On our walking robot the hip servo's shaft shouldn't carry the leg's weight. Design the part that holds a 20 × 27 × 4 mm ball bearing around the servo's horn, in line with the shaft.

Datum: output axis, with z = 0 at the underside of the servo's ears, which lie on the body wall. z points outboard and x level toward the front, so y is vertical. The case is 20 mm wide, runs from x = −10.1 to 30.3 and tops out at z = 10. The ears are 20 mm wide and 2.5 mm thick, with M3 screw holes at x = −14.65 and 34.85, y = ±5, and a central rib 1.4 wide and 2.5 high. A 10 mm round gear cover at x = 8 rises to z = 11.6. The 20 mm horn's face is at z = 16.6, where the turning leg begins, except for its two arms: 24 mm and more from the axis, they reach back to z = 13.6. The bearing sits from z = 12.1 to 16.1.

The foot pushes up with 9.5 N, 68 mm outboard of the bearing. Dry, indoors; six a year.

The leg puts 9.5 × 0.068 = 0.65 N m into the bearing, and this part has to pass it to the wall. The servo's own four ear screws can do that: at the wall, 82 mm from the foot, the moment is 0.78 N m, and one row, 15 mm from the far edge of the ears, sees at most 52 N.

The shape is a cap over the servo with pockets for case, ribs and gear cover. For six pieces I print it in PA12. A printed seat isn't accurate enough to line a bearing up with a shaft, so I don't ask it to. The seat is 27.3 mm, 0.15 mm clear all round, and the ring is set in epoxy while the horn sits on its spline. The 3.4 mm screw holes let the cap sit 0.2 mm off, more than that clearance, so the ear screws get their last turn only once horn and ring have centred it. A shoulder with a 25.4 mm opening supports the ring from below.

The collar is 31 mm across, which leaves 1.85 mm around the seat, except where the wells of the two nearer screws cut through it. It ends at z = 15.6, 1 mm short of the turning leg. The leg's arms pass 8.5 mm outside the collar, and the rest of the cap, at most 12.1 mm high, stays 1.5 mm short of them. The case has 0.3 mm play and 1.5 mm side walls. Screw heads sit on 2 mm pads in wells open at the ends.

The model, in build123d:

```python
"""Swing housing. A cap over a swing servo, in the servo's coordinates. The ear screws hold it, and it holds the swing bearing."""

import math
from build123d import *

SERVO_L, SERVO_W = 40.4, 20
SERVO_UP = 10
SERVO_AXIS = 10.1  # output from the nearer end of the case
SERVO_MID = SERVO_L / 2 - SERVO_AXIS
EAR_T = 2.5
EAR_PITCH, EAR_ROWS = 49.5, 10
EAR_HOLES = [(SERVO_MID + a * EAR_PITCH / 2, b * EAR_ROWS / 2) for a in (-1, 1) for b in (-1, 1)]
GEAR_D = 10
GEAR_AT = 8
RIB_T, RIB_H = 1.4, 2.5
HORN_TOP = 16.6
M3_FREE = 3.4
HEAD_D = 5.7
LEAD_IN = 0.4
RING_D = 27
RING_W = 4
RING_GAP = 0.5  # from the bearing to the turning leg
RING_Z = HORN_TOP - RING_GAP - RING_W
RING_SEAT = RING_D + 0.3
RING_SHOULDER = 25.4
HOUSING_L = EAR_PITCH + 8
HOUSING_D, HOUSING_WALL, HOUSING_PAD, HOUSING_TOE, CASE_PLAY = 31, 1.5, 2, 4, 0.3
UP = (Align.CENTER, Align.CENTER, Align.MIN)


def mouths(part, diameter, z):
    """The rims of the holes of that diameter in a level face."""
    return part.edges().filter_by(GeomType.CIRCLE).filter_by(lambda e: abs(2 * e.radius - diameter) < 0.01 and abs(e.arc_center.Z - z) < 0.01)


near, far, roof, top = SERVO_MID - HOUSING_L / 2, SERVO_MID + HOUSING_L / 2, SERVO_UP + CASE_PLAY, RING_Z + RING_W - RING_GAP
with BuildPart() as housing:
    with BuildSketch(Plane.XZ):
        Polygon((near, EAR_T), (far, EAR_T), (far, EAR_T + HOUSING_TOE), (HOUSING_D / 2, roof), (0, roof), (0, RING_Z), (near, RING_Z), align=None)
    extrude(amount=SERVO_W / 2 + CASE_PLAY + HOUSING_WALL, both=True)
    with Locations((0, 0, roof)):
        Cylinder(HOUSING_D / 2, top - roof, align=UP)
        Cylinder(RING_SHOULDER / 2, top, align=UP, mode=Mode.SUBTRACT)
        with Locations((GEAR_AT, 0)):
            Cylinder(GEAR_D / 2 + CASE_PLAY, top, align=UP, mode=Mode.SUBTRACT)
    with Locations((0, 0, RING_Z)):
        Cylinder(RING_SEAT / 2, top, align=UP, mode=Mode.SUBTRACT)
    chamfer(mouths(housing, RING_SEAT, top), LEAD_IN)
    with Locations((SERVO_MID, 0)):  # room for the case and its ribs
        Box(SERVO_L + 2 * CASE_PLAY, SERVO_W + 2 * CASE_PLAY, roof, align=UP, mode=Mode.SUBTRACT)
        Box(HOUSING_L, RIB_T + 2 * CASE_PLAY, EAR_T + RIB_H + CASE_PLAY, align=UP, mode=Mode.SUBTRACT)
    with BuildSketch(Plane.XY.offset(EAR_T + HOUSING_PAD)):  # a well for each screw's head, open at the end
        for along, across in EAR_HOLES:
            SlotCenterPoint((along + math.copysign(HEAD_D, along), across), (along, across), HEAD_D + 2 * CASE_PLAY)
    extrude(amount=top, mode=Mode.SUBTRACT)
    with Locations(*EAR_HOLES):
        Hole(M3_FREE / 2)

result = housing.part
```
